A mower's body floats on three rubber sleeves. This part fixes one sleeve's foot to the housing's lid. Datum: the sleeve's axis and the lid's face, mm.

- Sleeve foot: 2.5 thick, 32 across, with two ears that reach 20 to either side and are forked round the fixing points. Above the foot the sleeve is 28.4 across.
- A drain hole of 4 in the sleeve, centred 7.5 above the lid, must stay open.
- Two thread-forming screws 3.9 x 13 enter the lid 21 either side of the axis.
- At the two rear sleeves the lid's flat face ends 14 from the axis on the outer side, square to the line of the screws, in an edge rounded to 2.
- Loads: 70 N upward when the mower is lifted by its body, and 25 N sideways, 40 above the lid.
- The rubber must be held equally tight on every machine.
- Rain and sun-warmed parts. 60,000 a year.

Rubber under a bare screw is squeezed as hard as the operator likes. So the collar stands on two feet, 8.6 mm across, that reach the lid. Its underside then lies at 2.1 mm, and wherever the lid is flat the foot is squeezed by 0.4 mm, whatever the screw's torque. At the rear sleeves the lid's rounded edge falls away under the outer side of the foot, and beyond about 15.2 mm from the axis the rubber there isn't squeezed at all. So the lid's designer is asked to bring that round down from 2 mm to 0.5 beside both rear sleeves, which keeps the lid flat to 15.5 mm, under all but the last 0.5 mm of the foot. The collar stays the same for all three sleeves: a rim drawn lower to follow the round would squeeze the foot too hard wherever the lid is flat.

The sideways load makes 25 × 40 = 1,000 N mm. Across the line of the screws the collar can lean only on its feet, for the ring lies on soft rubber. The feet's edges are 4.3 mm from that line, which is up to 1,000 / 4.3 / 2 = 116 N a screw, and half the lift adds 35 N. Glass-filled nylon carries that in a section 2.9 mm thick and creeps little under the screw heads. Injection moulding gives feet, ring and holes in one shot.

The top ends at 5 mm, because the drain hole begins at 5.5. The ring's 28 mm bore grips the sleeve lightly, so the two can be handled together. A bar 10 mm wide joins the ring to both screws.

The part in CadQuery (millimetres):

```python
"""Post collar. It stands on its two feet and squeezes the sleeve's foot."""

import math
import cadquery as cq

DRAFT = 1
PIN_DRAFT = 0.6
BIG = 3.9
CLEAR = 0.4
POST_SQUEEZE = 0.4
POST_BELL = (14, 20, 30)
POST_FOOT_R = 16
POST_FOOT = 2.5
COLLAR_SCREW = 21
COLLAR_FOOT = 8.6
COLLAR_H = 5


def lean(height, angle=DRAFT):
    return abs(height) * math.tan(math.radians(angle))


seat = POST_FOOT - POST_SQUEEZE
ring_h = COLLAR_H - seat

ring = (
    cq.Workplane("XY", origin=(0, 0, seat))
    .circle(POST_FOOT_R + 0.3 + lean(ring_h))
    .extrude(ring_h, taper=DRAFT)
)
feet = (
    cq.Workplane("XY")
    .rarray(2 * COLLAR_SCREW, 1, 2, 1)
    .circle(COLLAR_FOOT / 2)
    .extrude(seat, taper=-DRAFT)
)
ears = (
    cq.Workplane("XY", origin=(0, 0, seat))
    .slot2D(2 * COLLAR_SCREW + 10, 10)
    .extrude(ring_h)
)
bell = (
    cq.Workplane("XY", origin=(0, 0, seat))
    .circle(POST_BELL[0])
    .extrude(ring_h)
)
screws = (
    cq.Workplane("XY")
    .rarray(2 * COLLAR_SCREW, 1, 2, 1)
    .circle((BIG + CLEAR) / 2 + lean(COLLAR_H, PIN_DRAFT))
    .extrude(COLLAR_H, taper=PIN_DRAFT)
)

result = ring.union(ears).union(feet).cut(bell).cut(screws)
```
